At the elbow of an arm support, a fork grips a block. One of these parts lies in the gap on each side and closes the view into the casing. Places are (along the fork, square to it) from the elbow axis.
- Gap between block and fork: 1.9 mm. The fork clamps the part with M6 screws through (-36, 26) and (0, 26).
- Block: its rear is rounded to radius 51.7 about the elbow axis and must be covered. It has an M3 thread at (-15, 11), free for holding the part before the fork goes on.
- The fork's slot ends at 15 ahead of the axis. Its top falls from 42.2 at 37.5 behind the axis to 39.9 at 12 ahead, and the part ends flush with it.
- A 14 mm bush stands on the axis and doesn't turn with the part.
- The screws pass 14 N m of bending from fork to block. When the arm's lock catches a cup that flies up, it is 50 N m for a moment: 1.4 kN from a rod that holds the block 36 mm from the axis.
- It stays in view, and sleeves brush past it.
- 200 a year, two in each product.

The gap fixes the thickness at 1.9 mm, and all else is outline and holes. That makes it a flat piece for the laser. It sits in a clamped joint, so I choose 6061-T6, which doesn't creep under the screws as a plastic cover would.

Its back has radius 52, which covers the block by 0.3 mm and hides small errors between the two. The front edge stops at 11.5, short of the end of the fork's slot.

The M6 holes are 6.6 mm. The 14 N m act on screws 36 mm apart, so each pair passes about 400 N, 200 on each side. The catch's 50 N m make that 1400 N, 700 on each side, which is 35 MPa of shear on the 20 mm² of an M6 screw, and it bears that easily. A 3.4 mm hole takes the M3 screw that holds the part while the fork slides on. The hole round the bush is 14.6 mm, which leaves 0.3 mm all round.

Tumbling takes the edge off for sleeves, and the face is left bare. The part is flat and the same from both sides, so one piece serves left and right.

The model, in FreeCAD:

```python
"""Sector. Bright plate that closes the casing's mouth at each side of the elbow."""

import math
import FreeCAD as App
import Part
from FreeCAD import Vector

SECTOR_R = 52
SECTOR_T = 1.9
FORK_END = -45
FORK_CREST = -37.5
FORK_ROOT = 12
FORK_SCREWS, STOP_SCREW = [(-36, 26), (0, 26)], (-15, 11)
ROOT_Z, KNEE_Z = (13.5, 42.5), (17.5, 34.5)  # underside and top of the fork's wedge, at the fork's end and 130 ahead of the elbow axis
KNEE = (130, -59)


def sin(degrees):
    return math.sin(math.radians(degrees))


def cos(degrees):
    return math.cos(math.radians(degrees))


def polar(r, degrees):
    return Vector(r * cos(degrees), 0, r * sin(degrees))


Y = Vector(0, 1, 0)

CLEAR = {2: 2.4, 3: 3.4, 4: 4.5, 5: 5.5, 6: 6.6}


def sector_shape():
    """The round back of sectors and elbow block, drawn out to a rounded crest that is flush with the fork's ends."""
    crest = Vector(FORK_CREST, 0, link_height(FORK_CREST, 1) + 0.5)
    low = Vector(FORK_ROOT - 0.5, 0, -9)
    high = Vector(FORK_ROOT - 0.5, 0, link_height(FORK_ROOT, 1))
    # the top runs through high along the wedge
    high.z = link_height(FORK_ROOT, 1)

    # straight flank from the round back up to the crest, cut off at the line of the top
    tangent = polar(SECTOR_R, math.degrees(math.atan2(crest.z, crest.x) + math.acos(SECTOR_R / crest.Length)))
    top_left = Vector(-60, 0, link_height(-60, 1))
    slope = (high.z - top_left.z) / (high.x - top_left.x)
    below = top_left.z + slope * (tangent.x - top_left.x) - tangent.z
    above = crest.z - top_left.z - slope * (crest.x - top_left.x)
    tip = tangent + (crest - tangent) * (below / (below + above))

    # lower edge, from the front corner to the round back
    along = polar(64, 245) - low
    along.normalize()
    b = low.dot(along)
    heel = low + along * (math.sqrt(b**2 - low.dot(low) + SECTOR_R**2) - b)

    profile = Part.Wire([
        Part.LineSegment(low, high).toShape(),
        Part.LineSegment(high, tip).toShape(),
        Part.LineSegment(tip, tangent).toShape(),
        Part.Arc(tangent, Vector(-SECTOR_R, 0, 0), heel).toShape(),
        Part.LineSegment(heel, low).toShape(),
    ])
    plate = Part.Face(profile).extrude(Y * SECTOR_T)
    for corner, r in [(low, 9), (high, 6), (tip, 7)]:
        middle = corner + Y * (SECTOR_T / 2)
        plate = plate.makeFillet(r, [e for e in plate.Edges if e.CenterOfMass.distanceToPoint(middle) < 0.01])
    return plate


def link_height(x, k):
    """Underside (k = 0) or top (k = 1) of the wedge that the fork lies in."""
    return ROOT_Z[k] + (KNEE_Z[k] - ROOT_Z[k]) * (x - FORK_END) / (KNEE[0] - FORK_END)


sector = sector_shape()
holes = [(x, z, CLEAR[6]) for x, z in FORK_SCREWS]
holes.append((*STOP_SCREW, CLEAR[3]))
holes.append((0, 0, 14.6))
for x, z, d in holes:
    sector = sector.cut(Part.makeCylinder(d / 2, SECTOR_T, Vector(x, 0, z), Y))

result = sector
Part.show(result)
```
